- Job: ties the front and rear corner posts of a cabinet's side frame together, and holds the side panel. Each side has one at the top and one near the bottom; one design must serve both.
- Datum: centre of the rail's outer face.
- Posts: flat steel faces 630 mm apart, 50 mm deep from the outer face inward.
- Inside the cabinet, other sheet metal begins 50.75 mm in from the outer face.
- Panel, upper rail only: about 21 kg on three hooks at −210, 0 and +210 mm. Each hook is 16 mm wide and bears 29.5 mm below the datum. It goes in 14 mm above its resting place, needs an opening 18 mm high, and leaves 2 mm for the metal it hangs on.
- Panel, both rails: M6 screws at ±210 mm on the centre line, driven from inside into threads in the panel.
- Dry indoor air. 1,200 a year.

The rail has to join two posts and offer a flat outer face to the panel, so it is a channel of 1.5 mm DC01 steel. Its web is 101 mm high, and its flanges run 50 mm inward. At 630 mm long it meets both posts, and web and flanges can all be welded to the 50 mm faces. The inner sheet metal stays 0.75 mm clear.

The 1.5 mm web fits in the hooks' 2 mm gap. Three slots of 18 × 19 mm give a hook 1 mm of play on each side, and their lower edges lie 29.5 mm below the centre, where the hooks bear. Each hook carries 21 × 9.81 / 3 = 69 N on 16 × 1.5 mm of edge, under 3 MPa.

Two 7.5 mm holes pass the M6 screws with play for a welded frame. The lower rail has the slots too and leaves them empty, so there is only one part to stock.

It is laser cut and bent twice, and powder coated after the frame is welded.

The part in FreeCAD (millimetres):

```python
"""Side rail, lying on its outer face: x runs along it, y points up in the cabinet and z inward."""

import FreeCAD as App
import Part
from FreeCAD import Vector

DEPTH = 750
FRAME_T = 1.5
POST_W = 50
POST_D = 60
INNER_Y = DEPTH / 2 - POST_D
RAIL_H = 101
SCREW_HOLE = 7.5
RIB_Y = 210
HOOK_W = 16
HOOK_L = 18
HOOK_STEP = 3.5
HOOK_DOWN = 26
BOTH = (1, -1)


def rounded_block(length, width, height, z, radius):
    """Block centred on x and y, standing on z, with its two long bottom edges rounded."""
    block = Part.makeBox(length, width, height, Vector(-length / 2, -width / 2, z))
    edges = [
        e
        for e in block.Edges
        if abs(e.CenterOfMass.x) < 1e-6 and abs(e.CenterOfMass.z - z) < 1e-6
    ]
    return block.makeFillet(radius, edges)


def channel(width, depth, t, length):
    outer = rounded_block(length, width, depth, 0, 2 * t)
    inner = rounded_block(length, width - 2 * t, depth - t, t, t)
    return outer.cut(inner)


screw_holes = [
    Part.makeCylinder(SCREW_HOLE / 2, FRAME_T, Vector(s * RIB_Y, 0, 0)) for s in BOTH
]

# the panel's hooks go in here
hook_slots = [
    Part.makeBox(
        HOOK_W + 2,
        HOOK_L + 1,
        FRAME_T,
        Vector(x - (HOOK_W + 2) / 2, -HOOK_DOWN - HOOK_STEP, 0),
    )
    for x in (-RIB_Y, 0, RIB_Y)
]

rail = channel(RAIL_H, POST_W, FRAME_T, 2 * INNER_Y).cut(screw_holes + hook_slots)

result = rail
Part.show(result)
```
